- Job: turns on a robot's base and carries the upper arm in a fork. Datum: lower face and vertical axis.
- Base reducer: 114 mm flange, its face 4 mm up, twelve M4 on a 104 mm circle, an 88 mm boss rising 7 mm further. A 12 mm harness comes up the middle.
- Upper arm: 109 mm wide, radius 62 mm at the joint, swings ±120° about a level axis 163 mm up. 146 mm along, it has narrowed to 90 mm from front to back and lies 26 mm further back.
- Its reducer, on the drive side: 114 mm flange, 9 mm thick, outer face 72 mm from the middle; 92 mm spigot; twelve M4 on a 104 mm circle.
- On the other side the harness winds round the joint axis through a liner that needs an 89.5 mm hole.
- On that side too, a steel dog of 8 x 12 mm stops the arm, 52.5 mm from the joint axis, held by two M4 25 mm apart: 3.9 kN at the arm's peak, up to 8 kN in a crash.
- Side covers meet it 72 mm from the middle, from 36 mm up.
- A 10 mm stop pin hangs 65.5 mm ahead of the axis: 2.1 kN, 26 mm below the datum.
- Two M8 lifting eyes, one on each side, 86 mm from the middle and 23 mm up, for a robot of 28 kg.
- Peaks: 207 N m at the arm, 137 N m at the base.
- 1,500 a year, dry indoor use.

With an 89.5 mm cable hole in one cheek, the reducer in the other must carry the arm alone. I therefore make the drive cheek solid from the slot out to the cover, 72 - 56 = 16 mm. The reducer's flange is sunk 9 mm into it, so 7 mm of metal stays behind the flange. The cable cheek can be cored. It takes only the stop dog: in a crash 8 kN on 8 x 7 mm, which is 143 MPa, and A356-T6 yields at about 165 MPa.

The faces inside the fork are milled 112 mm apart, which leaves the arm 1.5 mm on each side. Twelve M4 at 4 kN hold 374 N m by friction against the 207 N m peak.

It is sand cast in A356, because a core forms the room under the fork and the skin of about 9 mm in one piece. After heat treatment the seats are milled.

The stop pin needs more metal than the skin has, so a round bulge of 34 mm outside and a boss of 22 mm inside surround its hole, which is 30 mm deep. A set screw from the front locks the pin, and a bent one can be changed.

The lifting eyes sit too low to lift by them alone. By a rough count 8 of the robot's 28 kg lie below them and 20 kg above, which puts its centre of mass some 70 mm over the eyes, and it can tip over. The brief sets their height, so I have the robot lifted by three slings on one hook at every lift: two from the eyes, and a third round the upper arm, close to the elbow. The arm leans forward, with its brakes shut, until the centre of mass lies between the eyes and the third sling, which keeps all three taut. If one goes slack in the first few centimetres, the robot is set down and bolted, and the arm moved. Leaning forward, the arm can tip over a robot that stands loose, so the foot's bolts come out only when the slings are taut, and the slings come off only when the bolts are in. I ask the designer of the card tags that hang from the eyes to print this on them.

The model, in build123d:

```python
"""Turret. z = 0 is the underside of the base, so the turret's lower face is at z = 182.

x points forward and +y to the drive side. J1 is the vertical axis.
"""

import math
from collections import namedtuple
from functools import cache
from types import SimpleNamespace as Sizes
from build123d import *

X, Y, Z = Vector(1, 0, 0), Vector(0, 1, 0), Vector(0, 0, 1)
SIDES = (1, -1)
ON_FACE = (Align.CENTER, Align.CENTER, Align.MIN)
SHOULDER_Z = 345
PITCH = {2: 0.4, 2.5: 0.45, 3: 0.5, 4: 0.7, 5: 0.8, 6: 1, 8: 1.25, 10: 1.5}
TAP_DRILL = {2: 1.6, 2.5: 2.05, 3: 2.5, 4: 3.3, 5: 4.2, 6: 5, 8: 6.8, 10: 8.5}
STOCK = 1.5
LEAD_IN, EDGE = 0.5, 0.3  # chamfer of a seat, and of a turned edge or a milled one that a hand meets
BASE = Sizes(d=166, top=181, wall=11, foot=170, foot_t=18, corner=15, bolts=140, band=44, pins=70,
             back=-150, box_w=110, box_h=150, back_wall=9,
             floor=12, hatch=104, deck=139, seat=147, rim=156, room=73, lug=(30, 22, 3), lug_top=162, tongue=Vector(-90, 0, 22),
             earth=Vector(0, 50, 15))  # floor, deck, stop lug, tongue and earth lug
TURRET_ROWS = [(180, -80, 80, 80, 0), (205, -79, 79, 81, 0.12), (232, -76, 76, 85, 0.42), (260, -73, 73, 89, 0.66),
               (290, -71, 71, 92, 0.8), (318, -70, 70, 93, 0.85), (SHOULDER_Z, -70, 70, 93, 0.86)]
ELBOW_ROWS = [(0, -57, 57, 50, 0.95), (30, -56, 55, 49.5, 0.95), (65, -55.5, 48, 48.5, 0.95), (100, -55, 40, 47.5, 0.95),
              (133, -54, 35, 46.5, 0.95), (166.5, -53.5, 33.5, 46, 0.95)]
TURRET = Sizes(bottom=182, floor=195, hat=200, wall=9, gap=56, cast=57, seat=63, seam=72, ledge=218, eye_z=205, eye_y=86,
               slot=[(-95, 189), (20, 275), (95, 258)], screw_r=53.5, screws=[(50, 268), (28, 230)],
               pad=136, lip=[(27, 223), (43, 260), (50, 290)], clip=(-15, 268), earth=Vector(20, -66, 278))
SEAM = Sizes(width=2, depth=1, turret=TURRET_ROWS[1], elbow=ELBOW_ROWS[3], arm=[(6, 262), (5, 225), (13, 187)])
SHELL_SCREWS = [(Vector(66, -46, 248), -Y), (Vector(64, -45, 214), -Y), (Vector(61, -61, 277), X)]
ZERO_NOTCH = Sizes(width=4, depth=1.5, length=5)  # a key laid across the seam to the base sets the zero of the vertical axis
DOWEL_4, DOWEL_3 = Sizes(d=4, length=10, long=16, pressed=5), Sizes(d=3, length=8, pressed=3.5)
GEAR_25 = Sizes(size=25, length=41, plate=9, cam=10, race=13, flange=114, t=9, pcd=104, n=12, m=4, body=90, out=92,
                face_pcd=82, face_n=12, face_m=4, dowel=DOWEL_4, dowel_at=90, cap=88, cap_t=7)
FLAT_14 = Sizes(size=14, length=20, plate=8, cam=4, race=5, flange=55, t=9, pcd=49, n=6, m=3, body=41, out=36,
                face_pcd=29, face_n=8, face_m=2.5, dowel=DOWEL_3, dowel_at=180, hub=(12, 4.5))
LARGE = Sizes(gear=GEAR_25, stator=60, stack=20, air=41, shoe=1.75, slot=5, rotor=33, case=73, flange=5, spigot=68, bore=22, flat=1, brake=19,
              bearing=(30, 42, 7), seal=(28, 37, 4), tip_seal=(25, 32, 4), tube=(18, 20), grommet=(18, 24),
              o_ring=70, screw=35, spring=Sizes(d=41.6, bore=35, t=0.5, height=2, free=4, newtons=75))
O_RING = Sizes(cord=1.5, width=2, depth=1.15)  # face groove: 23% squeeze, 77% full
STOP_1 = Sizes(r=65.5, d=10, length=62, out=32, buffer=14, sleeve=12, track=18, boss=22)
STOP_2 = Sizes(r=52.5, angle=135, master=Sizes(r=50.5, angle=-45))
DOG = Sizes(post=(8, 12, 3.9), reach=15.5, foot=(9, 34, 4.4), t=5, screws=25, play=0.06)
GAUGE_PIN = 4
BULGE = Sizes(d=34, top=202, blend=6, screw_z=194, set_screw=(5, 10))  # on the turret's front, round J1's stop pin
BUSH = Sizes(d=90, length=12, catch=7.2, collar=4, hole=89.5, barb=0.6, slit=4, skew=30)
CLIP = Sizes(t=1.2, width=10, arm=8, end=5, trunk=11, branch=4)
EYE = Sizes(outer=36, inner=20, collar=20, m=8, thread=13)  # DIN 580 M8; below the robot's centre of mass, so a third sling holds the upper arm


def facing(spot, out):
    """The place at spot whose z points along out."""
    return Plane(Vector(spot), x_dir=Y if abs(out.X) > 0.9 else X, z_dir=out).location


def ring(centre, out, pcd, count, start=None):
    """A bolt circle; it straddles the axes unless a start angle is given."""
    start = 180 / count if start is None else start
    return [(facing(centre, out) * Rot(0, 0, start + 360 * k / count) * Pos(pcd / 2, 0, 0)).position for k in range(count)]


def polar(r, angle):
    return r * math.cos(math.radians(angle)), r * math.sin(math.radians(angle))


Cut = namedtuple("Cut", "name kind size depth spots out above open angle", defaults=(0, 0, 0))


def flange_holes(g, centre, out=Z):
    return ring(centre, out, g.pcd, g.n, 0 if g is FLAT_14 else None)


def dowel_hole(g, pcd, centre, out=Z, turned_by=0):
    return ring(centre, out, pcd, 1, g.dowel_at + turned_by)


def on_side(points, y):
    return [Vector(x, y, z) for x, z in points]


def stop_spot(stop, y, z):
    up, forward = polar(stop.r, stop.angle)
    return Vector(forward, y, z + up)


def dog_place(fork, stop, z):
    return facing(stop_spot(stop, -fork.seat, z), -Y) * Rot(0, 0, 90 - stop.angle)


DOG_SCREWS = [Vector(0, s * DOG.screws / 2, DOG.t) for s in SIDES]


def dog_seat(fork, stop, z):
    """The window takes the dog's shear, and its foot and screws the moment."""
    dog, rim, wall = dog_place(fork, stop, z), fork.seam - fork.seat, fork.seat - fork.gap
    (width, length, corner), (foot_w, foot_l, foot_r), master = DOG.post, DOG.foot, stop_spot(stop.master, -fork.seat, z)
    return [Cut("dog seat", "pocket", (foot_w + 1, foot_l + 1, foot_r), 0, [dog.position], -Y, rim, angle=90 - stop.angle),
            Cut("dog window", "pocket", (width + DOG.play, length + DOG.play, corner), wall + 0.5, [dog.position], -Y, angle=90 - stop.angle),
            Cut("dog screws", "tap", 4, wall + STOCK + 1.5, [(dog * Pos(spot - Z * DOG.t)).position for spot in DOG_SCREWS], -Y),
            Cut("mastering face", "spot", 6.5, 0, [master], -Y, rim), Cut("mastering hole", "ream", GAUGE_PIN, wall + 1, [master], -Y)]


def reducer_seat(link, g, z, pilot, turned_by=180):
    """A reducer's flange sits in the drive cheek."""
    centre = Vector(0, link.seat, z)
    wall = link.seat - link.gap
    return [Cut("reducer seat", "pocket", g.flange + 1, 0, [centre], Y, g.t, pilot - 4),
            Cut("reducer pilot", "bore", pilot, wall + 0.5, [centre], Y, open=pilot - 4),
            Cut("reducer screws", "tap", g.m, wall + STOCK + 1.5, flange_holes(g, centre, Y), Y),
            Cut("cheek dowel", "ream", g.dowel.d, wall + 1, dowel_hole(g, g.pcd, centre, Y, turned_by), Y)]


def bush_seat(link, z):
    centre = Vector(0, -link.seat, z)
    return [Cut("bush face", "pocket", BUSH.d + 6, 0, [centre], -Y, link.seam - link.seat, BUSH.d - 4),
            Cut("cable way", "pocket", BUSH.hole, link.seat - link.gap + 0.5, [centre], -Y, open=BUSH.d - 4),
            Cut("bush seat", "bore", BUSH.d + 3, BUSH.collar, [centre], -Y, open=BUSH.hole)]


def zero_notch(rim, way, out):
    """rim: the edge of a face that looks along out; way: outward from it."""
    n = ZERO_NOTCH
    return Cut("zero notch", "pocket", (10, n.width, 1.9), n.length, [rim + way * (5 - n.depth)], out)


def sunk_screw(spot, out):
    return [Cut("screw well", "spot", 6.5, 0, [spot], out, 20), Cut("well screw", "tap", 3, 7, [spot], out)]


def earth_point(spot, out, above=STOCK + 1):
    """Bare metal for an earth screw."""
    return [Cut("earth face", "spot", 12, 0, [spot], out, above), Cut("earth screw", "tap", 4, 11.5, [spot], out)]


def clip_screw(link, d):
    return Vector(link.clip[0] + d / 2 + CLIP.arm, -link.seat, link.clip[1])


def clip_seat(link, d):
    screw = clip_screw(link, d)
    return [Cut("clip seat", "pocket", (d + 20, CLIP.width + 4, 4.5), 0, [screw - X * (d / 2 + 2)], -Y, STOCK + 1),
            Cut("clip screw", "tap", 4, link.seat - link.gap + STOCK + 1.5, [screw], -Y)]


def cover_taps(drive_side, cable_side, seam):
    """The drive side's other screws go into the reducer's flange."""
    return [Cut("cover screws", "tap", 3, 6.5, on_side(points, s * seam), Y * s) for s, points in zip(SIDES, (drive_side, cable_side))]


J1_FACE = BASE.seat + LARGE.flange + GEAR_25.length - GEAR_25.cap_t
J1_CAP = J1_FACE + GEAR_25.cap_t + 0.5
SHOULDER_SCREWS = [(x, SHOULDER_Z + z) for x, z in (polar(TURRET.screw_r, a) for a in (0, 90, 180))]
SHOULDER_SCREWS += [(s * x, z) for x, z in TURRET.screws for s in SIDES]
SHOULDER_TIES = (0, 90, 180, 0, 180, 0, 180)
STOP_PIN = Vector(STOP_1.r, 0, TURRET.bottom)
STOP_LOCK = Vector(STOP_1.r + BULGE.d / 2, 0, BULGE.screw_z)
TURRET_CUTS = [
    Cut("output pilot", "bore", GEAR_25.flange, J1_FACE - TURRET.bottom, [Z * TURRET.bottom], -Z),
    Cut("cap room", "pocket", GEAR_25.cap + 1, J1_CAP - J1_FACE, [Z * J1_FACE], -Z),
    Cut("grommet seat", "pocket", LARGE.grommet[1], TURRET.hat - J1_CAP + 0.5, [Z * J1_CAP], -Z),
    Cut("output screws", "tap", 4, TURRET.hat - J1_FACE + 1, flange_holes(GEAR_25, Z * J1_FACE), -Z),
    Cut("output dowel", "ream", DOWEL_4.d, DOWEL_4.pressed, dowel_hole(GEAR_25, GEAR_25.pcd, Z * J1_FACE), -Z),
    Cut("J1 stop pin", "ream", STOP_1.d, STOP_1.length - STOP_1.out, [STOP_PIN], -Z),
    Cut("stop pin lock", "tap", BULGE.set_screw[0], (BULGE.d - STOP_1.d) / 2 + 2, [STOP_LOCK], X),
    zero_notch(Vector(TURRET_ROWS[0][1], 0, TURRET.bottom), -X, -Z), *[cut for screw in SHELL_SCREWS for cut in sunk_screw(*screw)],
    *reducer_seat(TURRET, GEAR_25, SHOULDER_Z, GEAR_25.out, 0), *bush_seat(TURRET, SHOULDER_Z),
    *dog_seat(TURRET, STOP_2, SHOULDER_Z), *clip_seat(TURRET, CLIP.trunk), *cover_taps(SHOULDER_SCREWS[3:], SHOULDER_SCREWS, TURRET.seam),
    *earth_point(TURRET.earth, -Y),
    *[Cut("eye bolt seat", "spot", EYE.collar + 5, 0, [Vector(0, s * TURRET.eye_y, TURRET.eye_z)], Y * s, STOCK + 1) for s in SIDES],
    *[Cut("eye bolt", "tap", EYE.m, EYE.thread + 6.5, [Vector(0, s * TURRET.eye_y, TURRET.eye_z)], Y * s) for s in SIDES]]


def rounds(spots, out, d, length, mode=Mode.ADD, draft=0):
    """Round bosses or holes that stand on the spots."""
    with Locations(*[facing(spot, out) for spot in spots]):
        if draft:
            Cone(d / 2, d / 2 - length * math.tan(math.radians(draft)), length, align=ON_FACE, mode=mode)
        else:
            Cylinder(d / 2, length, align=ON_FACE, mode=mode)


def slab(spot, out, size, length, mode=Mode.ADD, draft=0):
    """A rounded rectangle (width, height, corner) that stands on the spot."""
    with BuildSketch(facing(spot, out)) as outline:
        RectangleRounded(*size)
    extrude(outline.sketch, length, dir=out, taper=draft, mode=mode)


def beyond(spot, out):
    """Takes away all that lies beyond a plane."""
    with Locations(facing(spot, out)):
        Box(1000, 1000, 500, align=ON_FACE, mode=Mode.SUBTRACT)


def lugs(spots, ties, out, d, length, draft=0):
    """Leaves screw bosses standing in a room, each tied to its wall."""
    with BuildSketch(Plane(facing(spots[0], out))) as outline:
        for spot, tie in zip(spots, ties):
            here = (facing(spots[0], out).inverse() * Pos(spot)).position
            with Locations(Pos(here.X, here.Y) * Rot(0, 0, -tie if out.Y > 0 else tie) * Pos(12, 0)):
                SlotCenterToCenter(24, d)
    extrude(outline.sketch, length, dir=out, taper=-draft, mode=Mode.SUBTRACT)


def cast_boss(face, out, d, height):
    """Leaves a round boss standing in a room, with stock on its face."""
    rounds([face + out * STOCK], -out, d, height + STOCK, Mode.SUBTRACT, -2)


def cutter(cut):
    """What one cut takes away, down from z = 0."""
    deep = cut.above + cut.depth
    with BuildPart() as tool:
        if cut.kind == "groove":
            width, r, start, end = cut.size
            with BuildSketch():
                SlotArc(Edge.make_circle(r, start_angle=start, end_angle=end), width)
            extrude(amount=-deep)
        elif cut.kind == "gland":
            turn(stepped(-deep, [(cut.size + 2 * O_RING.width, 0)], [(cut.size, 0)], 0))
        elif isinstance(cut.size, tuple):
            slab(Z * 0, -Z, cut.size, deep)
        else:
            r = cut.size / 2
            wall = [(r + LEAD_IN, 0), (r, -LEAD_IN), (r, -deep)] if cut.kind == "bore" else [(r, 0), (r, -deep)]
            if cut.kind in ("tap", "ream"):
                core, run_out = pilot_hole(cut)
                wall += [(core / 2, -deep), (core / 2, -deep - run_out)]
            turn([(0, 0), *wall, (0, wall[-1][1])])
    return tool.part


def machine(cuts):
    tools = [facing(spot + cut.out * cut.above, cut.out) * Rot(0, 0, cut.angle) * tool
             for cut, tool in zip(cuts, map(cutter, cuts)) for spot in cut.spots]
    if tools:
        add(tools, mode=Mode.SUBTRACT)


def pilot_hole(cut):
    """The drill before a tap or reamer, and how much deeper it goes."""
    return (TAP_DRILL[cut.size], 2 * PITCH[cut.size]) if cut.kind == "tap" else (round(cut.size - 0.2, 1), 1)


def turn(profile, mode=Mode.ADD):
    """Revolves (radius, z) points about z."""
    with BuildSketch(Plane.XZ) as section:
        Polygon(*profile, align=None)
    revolve(section.sketch, Axis.Z, mode=mode)


def stepped(start, outside, inside, edge=EDGE):
    """The section of a turned piece from z = start: steps of (diameter, up to z), every outer corner chamfered."""
    def stairs(steps):
        starts = [start] + [z for _, z in steps]
        return [(d / 2, z) for (d, end), begin in zip(steps, starts) for z in (begin, end)]
    corners = [Vector(*p) for p in stairs(outside) + stairs(inside)[::-1]]
    profile = []
    for before, here, after in zip(corners[-1:] + corners, corners, corners[1:] + corners):
        a, b = here - before, after - here
        outer = edge and here.X > 0 and a.cross(b).Z > 0
        profile += [here - a.normalized() * edge, here + b.normalized() * edge] if outer else [here]
    return [(p.X, p.Y) for p in profile]


def half_section(z, back, front, half, full, way):
    """The front (way = 1) or back half of a crowned section with round corners."""
    points = []
    for k in range(-12, 13):
        t = math.radians(7.5 * k)
        t += 0.12 * full * math.sin(4 * t)
        r = math.sqrt(2 / (1 + math.sqrt(1 - full * math.sin(2 * t) ** 2)))
        draft = 1 - 0.3 * max(0, full - 0.9) * abs(math.sin(t))  # flat sides fall away from the parting at y = 0
        points.append(Vector((back + front) / 2 + way * (front - back) / 2 * draft * r * math.cos(t), half * r * math.sin(t), z))
    return Edge.make_spline(points, [X * way, -X * way], parameters=list(range(len(points))))


def skin(rows, end, wall=0):
    """A loft through the rows, closed at rows[end] by a barrel about the joint; with a wall, the room in it."""
    rows = [(z, back + wall, front - wall, half - wall, full) for z, back, front, half, full in rows]
    trunk = Solid.make_loft([Wire([half_section(*row, way) for way in SIDES]) for row in rows])
    z, half = rows[end][0], rows[end][3]
    section = Face(Wire([half_section(*rows[end], 1), Edge.make_line((0, half, z), (0, -half, z))]))
    return trunk.fuse(Solid.revolve(section, 180, Axis(Z * z, -Y if end else Y)), glue=True, tol=1e-3)


def seam_groove(row, cable_side=False):
    """Cuts a V round a skin at one of its rows."""
    z, back, front, half, full = row
    slopes = ((-SEAM.width, -SEAM.depth), (0, SEAM.depth), (SEAM.width, -SEAM.depth))
    waist = Solid.make_loft([Wire([half_section(z + up, back + inset, front - inset, half - inset, full, way) for way in SIDES]) for up, inset in slopes], ruled=True)
    with BuildPart() as groove:
        with Locations((0, -100 * cable_side - 1, z)):
            Box(200, 200, 1.8 * SEAM.width)
        add(waist, mode=Mode.SUBTRACT)
    return groove.part


def fork_slot(link, top, walled=False):
    """The slot between a fork's cheeks or, walled, the slot with its cheeks and floor."""
    with BuildPart() as slot:
        with BuildSketch(Plane.XZ) as outline:
            Polygon(*link.slot, (link.slot[-1][0], top), (link.slot[0][0], top), align=None)
            fillet(outline.vertices(), 8)
            if walled:
                offset(amount=link.wall)
        extrude(amount=link.seat + STOCK if walled else link.cast, both=True)
        fillet(slot.edges().filter_by(Plane.XZ), 6 if walled else 3)
    return slot.part


def shoulder_openings(stock):
    """Takes the covers' share off the turret's skin."""
    for s in SIDES:
        y, z = s * (TURRET.seam + stock), TURRET.ledge + stock
        with BuildSketch(Plane.YZ) as share:
            Polygon((y, z + stock), (y + s * 40, z - stock), (y + s * 40, z + 250), (y, z + 250), align=None)
        extrude(share.sketch, 100, both=True, mode=Mode.SUBTRACT)


@cache
def turret_form():
    with BuildPart() as form:
        add(skin(TURRET_ROWS, -1))
        shoulder_openings(STOCK)
        add(seam_groove(SEAM.turret, cable_side=True), mode=Mode.SUBTRACT)
        rounds([STOP_PIN - Z * 4], Z, BULGE.d, BULGE.top - TURRET.bottom + 4)
        rounds([(STOP_1.r, 0, BULGE.top)], Z, BULGE.d, BULGE.blend, draft=48)
        for s in SIDES:
            rounds([(0, s * (TURRET.eye_y - 12), TURRET.eye_z)], Y * s, EYE.collar + 4, 12 + STOCK, draft=5)
            beyond(Z * (TURRET_ROWS[0][0] - 0.1), (-Z).rotate(Axis.X, s * 1.1))  # draft under the floor
    return form.part


@cache
def turret_core():
    t = TURRET
    with BuildPart() as core:
        add(skin(TURRET_ROWS, -1, t.wall))
        beyond(Z * t.floor, -Z)
        with BuildSketch(Plane.XZ):  # blunts the lips of the openings
            Polygon(*t.lip, *[(-x, z) for x, z in t.lip[::-1]], align=None)
        extrude(amount=t.seam + 2 * STOCK, both=True)
        add(fork_slot(t, SHOULDER_Z + 90, walled=True), mode=Mode.SUBTRACT)
        lugs(on_side(SHOULDER_SCREWS, 11 - t.seam), SHOULDER_TIES, -Y, 9, 40, draft=2)
        for s in SIDES:
            lugs([Vector(0, s * (t.eye_y - 16), t.eye_z)], [-90], Y * s, EYE.collar + 2, 16)
        slab((0, t.cast + 1, SHOULDER_Z), Y, (200, 320, 5), 40, Mode.SUBTRACT)  # the drive side is closed, and its cheek solid to the cover
        rounds([Z * (t.floor - 1)], Z, GEAR_25.cap + 20, t.hat - t.floor + 1, Mode.SUBTRACT, 40)  # hat over the J1 reducer
        rounds([STOP_PIN], Z, STOP_1.boss, STOP_1.length - STOP_1.out + 6, Mode.SUBTRACT)
        cast_boss(t.earth, -Y, 10, 3)
        add(fork_slot(t, SHOULDER_Z + 90))
        for s in SIDES:
            rounds([(0, s * (t.gap - STOCK), SHOULDER_Z)], Y * s, t.pad - 2 * STOCK, 2 + STOCK, Mode.SUBTRACT, -45)  # its sloping rim leaves no square edge when faced
        rounds([(0, -t.seam, SHOULDER_Z)], Y, BUSH.d - 3.5, t.seam + t.seat + STOCK)
        rounds([(0, t.seat + STOCK, SHOULDER_Z)], Y, GEAR_25.flange - 2, 22, draft=2)  # reducer seat and print
    return core.part


with BuildPart() as turret:
    add(turret_form())
    add(turret_core(), mode=Mode.SUBTRACT)
    shoulder_openings(0)
    beyond(Z * TURRET.bottom, -Z)
    rounds([(0, -TURRET.gap, SHOULDER_Z)], Y, TURRET.pad + 3, 2 * TURRET.gap, Mode.SUBTRACT)  # inner faces of the cheeks
    machine(TURRET_CUTS)

result = turret.part
```
